The rear squeegee blade of a cleaning robot is a curved rubber strip, 3 mm thick, held against a plastic frame. Design what clamps it from outside.

The blade's outer face has a radius of 279 and spans 54 degrees each way from the middle. Its top edge is the datum; the frame backs it from there to 16 below, and the blade hangs free under that. The frame ends at 50.8 degrees each way, so the last 15 mm of the blade at each end stand past it. The frame has pilots for 2.9 mm screws, 7 below the top edge, at 8.6, 25.9 and 43.2 degrees on each side. A skirt stands 16 behind the blade, and curves in to 7 from it at the blade's ends.

The blade is pressed on the floor with about 10 N and dragged through dirty water and detergent all night. It must not creep out between the screws. Blades are replaced often, so the clamp is taken off and refitted many times. Yearly need: 3,000.

A continuous strip spreads the six screws' force along the rubber; single washers would let it creep between them, where the screws are 84 mm apart. It stays wet and is handled often, so it is stainless steel.

The strip is 1 mm thick, laser cut flat with its holes and then rolled to the blade's outer radius of 279. Cut flat, it is about 527 mm long and needs no tool of its own. It spans the same 54 degrees each way as the blade, so it also backs the last 15 mm of rubber at each end. Past the frame they are not clamped, but the drag of forward travel presses them against the strip.

It is 14 mm high, flush with the blade's top edge and ending 2 mm above the frame's lower edge. The holes sit at mid-height and are 3.5 mm for the 2.9 screws, which leaves room for errors in the rolling. With the screw heads it still keeps well clear of the skirt, by 12 mm at the heads and 6 mm at the strip's ends. The edges are brushed, because hands will meet them at each blade change.

The model, in FreeCAD:

```python
"""Rear band. z is up and y to the rear; the blade's top edge lies at z = 49, and the centre of its arc at y = 242."""

import math
import FreeCAD as App
import Part
from FreeCAD import Vector

Z = Vector(0, 0, 1)
BLADE, BAND_SHEET, BAND_Z = 3, 1, (35, 49)
REAR_ARC = (242, 276, 54)  # centre y, inner radius of the blade, degrees each way
BAND_HOLE = 3.5
BAND_HOLES = [-0.8, -0.48, -0.16, 0.16, 0.48, 0.8]  # by their share of the half arc


def rod(start, way, d):
    """A cylinder from start along way."""
    return Part.makeCylinder(d / 2, way.Length, start, way)


def blade_screws(arc, radius):
    """Points on a blade's arc, each with its outward direction."""
    ways = [Vector(math.sin(a), math.cos(a), 0) for a in (math.radians(arc[2] * share) for share in BAND_HOLES)]
    return [(Vector(0, arc[0], sum(BAND_Z) / 2) + way * radius, way) for way in ways]


arc = REAR_ARC
radius = REAR_ARC[1] + BLADE
thickness = BAND_SHEET
heights = BAND_Z

centre = Vector(0, arc[0], heights[0])
height = heights[1] - heights[0]
strip = Part.makeCylinder(radius + thickness, height, centre, Z, 2 * arc[2])
strip.rotate(centre, Z, 90 - arc[2])
strip = strip.cut(Part.makeCylinder(radius, height, centre, Z))
strip = strip.cut([rod(p - way, way * (thickness + 2), BAND_HOLE) for p, way in blade_screws(arc, radius)])

result = strip.removeSplitter()
Part.show(result)
```
